When a robot arm's turret overruns its range, a lug under it hits a polyurethane buffer, and this part holds that buffer against an estimated 7.4 kN. It stands on a flat steel seat with M8 threads 30 and 50 mm behind the plane of the buffer's back; the buffer is 40 mm across, has an M8 stud 14 mm long, and lies with its axis 22 mm above the seat. The turret turns 44.5 mm above the seat, and a deck sheet, 33.5 mm up, covers all that is more than 18 mm behind the plane, with a notch 46 mm wide ahead of that; two per robot make 200 a year.

Two ceilings shape this part: the turret at 44.5 mm and, further back, the deck at 33.5. An L answers both. It is sawn from 40 mm square 6061 bar, 60 long, and the step is milled out.

The upright is 40 mm high and 15 thick, so it stands in the deck's notch and takes the whole stud. The foot is 15 mm thick; with 8 mm screw heads it reaches 23 mm and stays under the deck.

The buffer pushes 7 mm above the foot, which gives 7.4 kN × 7 mm = 52 N m and 35 MPa at the upright's root. The foot lies behind the upright, so the block tips about its far end, and the nearer M8 screw holds about 4.9 kN.

The model, in CadQuery:

```python
"""Slew stop. The buffer's back lies on x = 0, and the foot runs toward +x; z = 0 is at half the block's height, so the seat is at z = -20."""

import cadquery as cq

CLEAR = {3: 3.4, 4: 4.5, 5: 5.5, 6: 6.6, 8: 9, 10: 11, 12: 12.5}
SLEW_BUFFER, SLEW_BUFFER_Z = (40, 40, 8, 14), 22  # a buffer's diameter, height, stud and its length; its axis over the seat
SLEW_STOP, SLEW_STOP_T, SLEW_STOP_SCREWS = (40, 60), 15, (30, 50)  # the block's section and length; the thickness of upright and foot; the screws' places behind the buffer's back

side, length = SLEW_STOP
stop = (
    cq.Workplane("XZ")
    .moveTo(0, -side / 2)
    .lineTo(length, -side / 2)
    .lineTo(length, SLEW_STOP_T - side / 2)
    .lineTo(SLEW_STOP_T, SLEW_STOP_T - side / 2)
    .lineTo(SLEW_STOP_T, side / 2)
    .lineTo(0, side / 2)
    .close()
    .extrude(side / 2, both=True)
)
screw_holes = (
    cq.Workplane("XY", origin=(0, 0, -side / 2))
    .pushPoints([(x, 0) for x in SLEW_STOP_SCREWS])
    .circle(CLEAR[8] / 2)
    .extrude(SLEW_STOP_T)
)
stud_hole = (
    cq.Workplane("YZ", origin=(0, 0, SLEW_BUFFER_Z - side / 2))
    .circle(SLEW_BUFFER[2] / 2)
    .extrude(SLEW_STOP_T)
)

result = stop.cut(screw_holes).cut(stud_hole)
```
